We need the first link of a prosthetic thumb, between its root joint and its end joint 28 mm further out. From the root axis, x runs to the tip and z out of the back.

The root joint turns 60 degrees on a 3 mm pin, round a tongue 9.5 wide over its bush flanges. The end joint turns 69 degrees on another, round a tongue 9.4 wide and 6.2 in radius, with an ear for the rod on its palm side that reaches 7.4. Two lines, 3.6 either side of the middle, pull on a 2 mm pin at x -0.7, z -8.0 with 410 N together, and up to 610 N at rest.

A rod 1.5 thick crosses inside, from the back of the root to the palm side of the end joint. A spring 9.2 across sits round it and must push the link near x 9. The rod's root pin, 2 x 8, sits 5.5 from the root axis, in an ear of 2.4 radius on the root's tongue. It has to go in and out with the link in place and bent 15 degrees from open, where the pin lies at x 3.7, z 4.1.

The heel turns in a mouth 18 wide, with 9 mm of radius above and 10.9 below. It is visible. 150 a year.

The link is a visible, sculpted shape with forks at both ends and a tunnel between them. I cast it in stainless 316, which gives shape and hollow in one step, then ream the pivots in line and lacquer the outside.

It is 17 mm wide, for 0.5 mm of play on each side of the mouth. The forks are 9.8 wide, which leaves cheeks of 3.6 mm for the pressed 3 mm pins. Lugs of 2.5 mm radius hold the lines' pin 8 mm from the axis. They reach 10.5 mm, inside the mouth's 10.9.

The spring sits in a round cup, 9.5 across and 1.5 deep, with its floor at x 8.9. The rod passes through a 2.1 mm slot in that floor, and the tunnel beyond is 9.6 wide. A 2.8 mm hole in one cheek lets the rod's root pin in, and a 1.6 mm hole opposite takes the punch that drives it out. The palm side is cut away at the end joint, so that it can bend.

CAD program (CadQuery, mm):

```python
"""Thumb first link."""

import math
import cadquery as cq

FAR = 60  # past any skin
LEAD_IN = 0.3


def polar(radius, angle):
    return radius * math.cos(math.radians(angle)), radius * math.sin(math.radians(angle))


THUMB_FLEXION = 15
THUMB_LENGTH = 28
THUMB_FIRST_ROWS = [(-6, -8.5, 8.5, -10, 8, 3, 0), (8, -8.5, 8.5, -9.5, 7.7, 3, 0), (17, -8.5, 8.5, -8.8, 7.6, 3, 0), (24, -8.5, 8.5, -7.6, 8, 3, 0), (35, -8.5, 8.5, -7, 8.2, 3, 0)]
FORK = 4.9
JOINT_R = 7.8
HOOD_Z = 6.5
FORK_FLOOR = [(8.9, -FAR), (8.9, -7.2), (7.7, -5.6), (7.7, FAR)]  # of the root's fork; the step on the palm side is for a finger's tendon
THUMB_CREASE = 53  # the palm side of the middle joint is relieved beyond this angle
TUNNEL_W, TUNNEL_Z, ROD_WINDOW = 9.6, (-5.7, 6.4), (2.1, (-2.5, 4.5))
AXLE_D = 3
PIN_D = 2
LONG_PIN = 14
PRESS = 0.02
BASE_PIN = (5.5, 33)
THUMB_CRANK, CRANK_LUG_R = (8, -95), 2.5
CORD_SLIT = 1.2  # over the rod's window, for a finger's elastic cord; the thumb has none, and shares the slit without need
PIN_ACCESS = 2.8
PUNCH_ACCESS = 1.6
SPRING_SEAT = (8.9, 0.3)
SPRING_CUP = 1.5


def section(x, y0, y1, z0, z1, n, mid):
    """The outline across X at x: y0 to y1 wide at height mid, z0 to z1 high. n: 2 an ellipse, 3 full, 6 nearly square."""
    y, half, edges = (y0 + y1) / 2, (y1 - y0) / 2, []
    for high in (z1 - mid, z0 - mid):
        turns = [k * math.pi / 400 for k in range(401)]
        rise = [abs(math.sin(t)) ** (2 / n) if 0 < k < 400 else 0 for k, t in enumerate(turns)]
        fine = [cq.Vector(x, y + half * math.copysign(abs(math.cos(t)) ** (2 / n), math.cos(t)), mid + high * r) for t, r in zip(turns, rise)]
        run = [0]
        for a, b in zip(fine, fine[1:]):
            run.append(run[-1] + (b - a).Length)
        points = [fine[0]]
        for k in range(1, 12):
            s = run[-1] * k / 12
            i = max(j for j, r in enumerate(run) if r <= s)
            points.append(fine[i] + (fine[i + 1] - fine[i]) * ((s - run[i]) / (run[i + 1] - run[i])))
        points.append(fine[-1])
        ways = [cq.Vector(0, 0, way * math.copysign(run[-1] / 12, high)) for way in (1, -1)]
        edges.append(cq.Edge.makeSpline(points, tangents=ways, parameters=[float(k) for k in range(13)], scale=False))
    return cq.Wire.assembleEdges(edges)


def rounded(s, depth):
    """Rows that close the end s over depth, as a barrel about Y."""
    x, y0, y1, z0, z1, n, mid = s
    return [(x + depth * (1 - math.sqrt(1 - f * f)), y0, y1, mid + (z0 - mid) * f, mid + (z1 - mid) * f, n, mid)
            for f in (0.12, 0.2, 0.3, 0.4, 0.5, 0.6, 0.7, 0.8, 0.87, 0.93, 0.97, 0.99, 1)]


def even(rows):
    """Rows at even steps, on curves that pass through the given ones and never overshoot them: a loft through uneven sections bulges."""
    steps = [math.hypot(b[0] - a[0], max(abs(v - u) for u, v in zip(a[1:5], b[1:5]))) for a, b in zip(rows, rows[1:])]
    rates = [[(v - u) / h for u, v in zip(a, b)] for a, b, h in zip(rows, rows[1:], steps)]
    slopes = [rates[0], *([2 * p * q / (p + q) if p * q > 0 else 0 for p, q in zip(a, b)] for a, b in zip(rates, rates[1:])), rates[-1]]
    out, count = [], min(max(round(sum(steps) / 15), 20), 40)
    for i in range(count):
        s, k = i * sum(steps) / (count - 1), 0
        while k < len(steps) - 1 and s > steps[k]:
            s, k = s - steps[k], k + 1
        t, h = s / steps[k], steps[k]
        out.append([(1 + 2 * t) * (1 - t) ** 2 * a + t * (1 - t) ** 2 * h * p + t * t * (3 - 2 * t) * b + t * t * (t - 1) * h * q for a, b, p, q in zip(rows[k], rows[k + 1], slopes[k], slopes[k + 1])])
    return out


def body(rows, start, end):
    """A smooth solid along X through the rows, closed at each end over the depths start and end."""
    rows = rounded(rows[0], start) + rows[1:-1] + rounded(rows[-1], -end)[::-1]
    return cq.Workplane(obj=cq.Solid.makeLoft([section(*row) for row in even(rows)]))


def block(xs, ys, zs):
    spans = (xs, ys, zs)
    return cq.Workplane("XY", origin=tuple(sum(span) / 2 for span in spans)).box(*(b - a for a, b in spans))


def both(half):
    return -half, half


def first_link_room(length):
    """Both forks, the tunnel for rod and spring, and the spring's cup, through whose floor the rod passes."""
    (seat_x, seat_z), (slot, slot_z) = SPRING_SEAT, ROD_WINDOW
    tunnel = (
        cq.Workplane("YZ", origin=(seat_x + SPRING_CUP, 0, sum(TUNNEL_Z) / 2))
        .slot2D(TUNNEL_Z[1] - TUNNEL_Z[0], TUNNEL_W, 90)
        .extrude(length)
    )
    cup = cq.Workplane("YZ", origin=(seat_x, 0, seat_z)).circle((TUNNEL_W - 0.1) / 2).extrude(SPRING_CUP)
    window = block((0, seat_x), both(slot / 2), slot_z).edges("|X").fillet(0.6)
    return (
        block((length - JOINT_R / 2, length + FAR), both(FORK), both(2 * JOINT_R))
        .union(cq.Workplane("XZ", origin=(length, 0, 0)).circle(JOINT_R).extrude(FORK, both=True))
        .cut(block((0, length), both(FAR), (HOOD_Z, FAR)))  # a hood over the middle joint
        .union(cq.Workplane("XZ").polyline([*FORK_FLOOR, (-FAR, FAR), (-FAR, -FAR)]).close().extrude(FORK, both=True))
        .union(tunnel)
        .union(cup)
        .union(window)
        .union(block((0, seat_x + SPRING_CUP), both(CORD_SLIT / 2), (0, TUNNEL_Z[1] - 0.1)))
    )


def first_link_outside(rows, length, crease):
    lugs = (  # for the tendon's pin
        cq.Workplane("XZ")
        .pushPoints([polar(THUMB_CRANK[0] - CRANK_LUG_R, THUMB_CRANK[1])])
        .slot2D(4 * CRANK_LUG_R, 2 * CRANK_LUG_R, THUMB_CRANK[1])
        .extrude(LONG_PIN / 2, both=True)
    )
    relief = (  # crease of the middle joint
        cq.Workplane("XZ", origin=(length, 0, 0))
        .polyline([(0, 0), polar(FAR, 180 + crease), (0, -FAR)])
        .close()
        .extrude(FAR, both=True)
        .cut(cq.Workplane("XZ", origin=(length, 0, 0)).circle(JOINT_R - 1.4).extrude(FAR + 1, both=True))
    )
    return body(rows, start=-rows[0][0], end=rows[-1][0] - length).union(lugs).cut(relief)


def from_side(y):
    """A workplane at y whose holes go toward -Y; its points are (z, x)."""
    return cq.Workplane("ZX", origin=(0, y, 0))


link = first_link_outside(THUMB_FIRST_ROWS, THUMB_LENGTH, THUMB_CREASE).cut(first_link_room(THUMB_LENGTH))

# Two pivots, the tendon's pin, a hole in the far cheek through which the rod is pinned to the base, and one in the near cheek for the punch that drives that pin out.
half = THUMB_FIRST_ROWS[0][2]
axle, pin = AXLE_D - PRESS, PIN_D - PRESS
axle_y, pin_y = half + LEAD_IN, LONG_PIN / 2 + 4 * LEAD_IN
tendon_x, tendon_z = polar(*THUMB_CRANK)
x, z = polar(BASE_PIN[0], BASE_PIN[1] + THUMB_FLEXION)

result = (
    link.copyWorkplane(from_side(axle_y))
    .pushPoints([(0, 0), (0, THUMB_LENGTH)])
    .cskHole(axle, axle + 4 * LEAD_IN, 90, depth=2 * axle_y)
    .copyWorkplane(from_side(pin_y))
    .pushPoints([(tendon_z, tendon_x)])
    .cskHole(pin, pin + 10 * LEAD_IN, 90, depth=2 * pin_y)
    .copyWorkplane(from_side(half))
    .pushPoints([(z, x)])
    .hole(PIN_ACCESS, half - FORK)
    .copyWorkplane(cq.Workplane("XZ", origin=(0, -half, 0)))
    .pushPoints([(x, z)])
    .hole(PUNCH_ACCESS, half - FORK)
)
```
